A 76.2 mm aluminium tube with a 3 mm wall runs across a tracked robot and ties its two track units together. This part ends the tube, is joined to it for good, and meets the track unit's 4.76 mm side plate face to face. About the tube's axis, the plate has three 6.6 mm holes at a radius of 24 mm, for M6 × 12 screws put in from the far side. No hand can reach inside the tube. In a skid turn the track pushes sideways with up to 750 N at the ground, 97 mm below the axis. Mud and water reach it. With two on each robot, 120 are made a year.

Since nobody can hold a nut inside the tube, the threads have to be in this part. That sets its thickness: 6.35 mm of 6061-T6 gives an M6 screw slightly more than its own diameter of thread. The 12 mm screws pass the plate and use all of it.

If this joint took the whole side load, the moment would be 750 × 97 = 73 N m, and the worst screw would pull with 73,000 / (1.5 × 24) = 2.0 kN. Over about 90 mm² of thread that is 22 MPa.

The disc is 102 mm across, so a ledge of 12.9 mm stands outside the tube for a weld all round, 11 mm from the threads. Its heat still softens them, to a yield of about 110 MPa, or 63 MPa in shear, which is nearly three times the 22 MPa above. Tightening loads them more: the usual 7 N m for a stainless M6 screw would pull with 7,000 / (0.2 × 6) = 5.8 kN, or 65 MPa, and make them yield. So these screws get 4 N m, which gives 3.3 kN, or 37 MPa, and still clamps harder than the 2.0 kN of the side load. There is a 12 mm hole in the middle. It is laser-cut, tapped, welded to the tube and powder-coated with it, with the three threads plugged, since a coat in them would keep the screws out.

The model, in CadQuery:

```python
"""Cross flange."""

import cadquery as cq

THICK = 6.35
CROSS_FLANGE = 102
CROSS_BOLT_R = 24


result = (
    cq.Workplane("XY")
    .circle(CROSS_FLANGE / 2)
    .extrude(-THICK)
    .cut(
        cq.Workplane("XY")
        .polarArray(CROSS_BOLT_R, 0, 360, 3)
        .circle(6 / 2)
        .extrude(-THICK)
    )
    .cut(cq.Workplane("XY").circle(12 / 2).extrude(-THICK))
)
```
